The frame is the middle housing of a 130 mm square servo motor and carries its stator, a steel ring 118.2 mm across that lies 18.5 to 56.5 mm behind the front joint face and reacts 14.3 N m; running hot, the frame reaches 110 °C and the ring 115 °C. A flange with a 115.96 x 3 mm spigot closes the front and a shield with a 119.96 x 3 mm spigot closes the rear, 60 mm back, each sealed by a 1.5 mm cord. M5 screws come from both ends at (58.5, 35.5) from the axis and its quarter turns, and from the rear also at (-60, 37) and opposite, while M8 heads 13 mm across pass the corners at (51.3, 51.3). A 4.2 mm groove in the ring's top takes a 4 mm pin, and a connector base, whose gasket also covers the pin, needs M3 threads in the roof at x = ±13.5, 53.5 mm back. 10,000 a year.

The section is the same from end to end, so it is extruded in 6063-T6, sawn to 60 mm and bored. The die gives the corner notches and four grooves in each side, which take out about 36 g and add some surface.

The stator is held by shrinkage. Its seat is bored 118.0; at 180 °C that opens by 0.43 mm, which clears the 118.2 ring. Running hot, steel and aluminium part by about 0.11 mm, so the fit stays tight. A shoulder at 18.5 mm stops the ring, a 1.5 mm cone leads it in, and a pin hole in the roof clocks it.

The shrunk ring also stretches the rear mouth, by an estimated 0.1 mm. That register is therefore bored 119.9, and takes the 119.96 spigot afterwards.

At the middle of each side 6 mm of wall is left over the seat. The M3 threads are 5.3 mm deep and stay blind, so they do not leak.

CAD program (build123d, mm):

```python
"""Frame. z = 0 is its front joint face, and y is up.

A size that ends in _AT is a station: the distance behind the motor's mounting face, which lies 16 mm in front of that joint face.
"""

import math
from functools import cache
from build123d import *

SIDE = 130
HALF = SIDE / 2
NOTCH, NOTCH_WEB = 42, 8  # the corner notches clear the mounting bolts
EDGE_R, NOTCH_R = 2, 3
FRAME_AT = 16
SHIELD_AT = 76
CORE_DRAFT = 2
FRONT_REGISTER = 116
STATOR_SEAT = 118
REGISTER = 120
GLAND_WIDTH = 2.1
GLAND_DEPTH = 1.15
LEAD_IN = 0.3
MAIN_SCREW, SHIELD_SCREW = (58.5, 35.5), (-60, 37)  # one of each pinwheel of M5 screws
FRAME_TAP = 14
PITCH = {3: 0.5, 4: 0.7, 5: 0.8, 6: 1.0}
FRAME_LENGTH = SHIELD_AT - FRAME_AT
GROOVES, GROOVE_WIDTH, GROOVE_R = ((21.5, 3), (27.5, 4)), 4, 0.6  # from the middle, depth
POWER_AT = 83
REGISTER_GROWTH = 0.1  # the stator's shrink fit opens the frame's rear register; it is bored so much under, and then takes the end shield with the usual play
REAR_REGISTER = REGISTER - REGISTER_GROWTH
SEAT_LEAD_IN = (1.5, 72.8)  # length of the cone that leads the stator into its seat, and the station of its mouth
STATOR_PIN_HOLE = 3.98
STATOR_PIN_AT = 69
ROOF_DEPTH = 9
SHELL_18 = dict(flange=34.9, thick=3, holes=27, thread=28.6, pitch=25.4 / 18, height=18.2, nose=1, bore=24.6, barrel=25.4, passage=29, floor=3)  # 1 1/8-18
ROOF_TAP = 5.3
STACK_AT = 34.5


def lean(height, angle=CORE_DRAFT):
    return height * math.tan(math.radians(angle))


def turn(point, angle):
    c, s = math.cos(math.radians(angle)), math.sin(math.radians(angle))
    return (point[0] * c - point[1] * s, point[0] * s + point[1] * c, *point[2:])


def around(point, count, start=0):
    return [turn(point, start + 360 * k / count) for k in range(count)]


MAIN_HOLES, SHIELD_HOLES = around(MAIN_SCREW, 4), around(SHIELD_SCREW, 2)


def plug_holes(shell, x=0, y=0):
    return [(x + u, y + v) for u, v in around((shell["holes"] / 2, shell["holes"] / 2), 4)]


def outline(points, plane=Plane.XY):
    """A face through corners (u, v) or (u, v, radius)."""
    clockwise = sum(a[0] * b[1] - a[1] * b[0] for a, b in zip(points, points[1:] + points[:1])) < 0
    with BuildSketch(plane) as sketch:
        Polygon(*[p[:2] for p in (points[::-1] if clockwise else points)], align=None)
        for radius in sorted({p[2] for p in points if len(p) == 3}):
            fillet([v for v in sketch.vertices() if any(math.dist((v.X, v.Y), p[:2]) < 1e-4 for p in points if p[2:] == (radius,))], radius)
    return sketch.sketch


def section(points):
    """Half the section of a round piece, through corners (r, z)."""
    return outline(points, Plane.XZ)


def roof(height):
    """The level plane at that height over the axis; (u, v) is (x, -z)."""
    return Plane((0, height, 0), x_dir=(1, 0, 0), z_dir=(0, 1, 0))


def on_roof(height, places):
    return [roof(height).location * Location((x, -z)) for x, z in places]


def body_corners():
    quarter = [(HALF, NOTCH, EDGE_R), (NOTCH + NOTCH_WEB, NOTCH, NOTCH_R), (NOTCH, NOTCH + NOTCH_WEB, NOTCH_R), (NOTCH, HALF, EDGE_R)]
    return [turn(p, angle) for angle in range(0, 360, 90) for p in quarter]


def drill_depth(thread, depth):
    return depth + 1.5 * PITCH[thread]


@cache
def tapped_hole(thread, depth):
    """A blind thread, its core hole and the 140 degree drill point, from z = 0 downward."""
    core, bottom = (thread - PITCH[thread]) / 2, -drill_depth(thread, depth)
    with BuildPart() as hole:
        revolve(section([(0, 0), (thread / 2, 0), (thread / 2, -depth), (core, -depth), (core, bottom), (0, bottom - lean(core, 20))]), Axis.Z)
    return hole.part


def gland(register, face, way):
    """Corners of the O-ring's recess at the mouth of a register; way points into the metal."""
    r, floor = register / 2, face + way * GLAND_DEPTH
    return [(r + GLAND_WIDTH, face), (r + GLAND_WIDTH, floor), (r + LEAD_IN, floor), (r, floor + way * LEAD_IN)]


def frame_corners():
    """The extrusion's outline: the body's, with four cooling grooves in each side."""
    side = []
    for middle, depth in sorted([*GROOVES, *[(-m, d) for m, d in GROOVES]]):
        a, b = middle - GROOVE_WIDTH / 2, middle + GROOVE_WIDTH / 2
        side += [(HALF, a, GROOVE_R), (HALF - depth, a, GROOVE_R), (HALF - depth, b, GROOVE_R), (HALF, b, GROOVE_R)]
    return [turn(p, angle) for angle in range(0, 360, 90) for p in side + body_corners()[:4]]


def pedestal_holes(start, end):
    """The pedestal's screws that fall between two stations, measured from the first."""
    return [(x, s - start) for x, s in plug_holes(SHELL_18, 0, POWER_AT) if start < s < end]


def stator_seat():
    """Corners of the frame's bore, from the front register over the stator's shoulder and seat to the rear register."""
    shoulder, mouth = STACK_AT - FRAME_AT, SEAT_LEAD_IN[1] - FRAME_AT
    return [(FRONT_REGISTER / 2, shoulder), (STATOR_SEAT / 2, shoulder), (STATOR_SEAT / 2, mouth - SEAT_LEAD_IN[0]), (REAR_REGISTER / 2, mouth)]


with BuildPart() as frame:
    extrude(outline(frame_corners()), FRAME_LENGTH)
    with Locations(*[Location(p, (180, 0, 0)) for p in MAIN_HOLES], *[(x, y, FRAME_LENGTH) for x, y in MAIN_HOLES + SHIELD_HOLES]):
        add(tapped_hole(5, FRAME_TAP), mode=Mode.SUBTRACT)
    # both registers, and the stator's seat with its shoulder, lead-in and pin hole
    revolve(section([(0, 0), *gland(FRONT_REGISTER, 0, 1), *stator_seat(), *gland(REAR_REGISTER, FRAME_LENGTH, -1)[::-1], (0, FRAME_LENGTH)]), Axis.Z, mode=Mode.SUBTRACT)
    with Locations(*on_roof(HALF, [(0, STATOR_PIN_AT - FRAME_AT)])):
        CounterSinkHole(STATOR_PIN_HOLE / 2, STATOR_PIN_HOLE / 2 + LEAD_IN, ROOF_DEPTH, 90)
    with Locations(*on_roof(HALF, pedestal_holes(FRAME_AT, SHIELD_AT))):
        add(tapped_hole(3, ROOF_TAP), mode=Mode.SUBTRACT)

result = frame.part
```
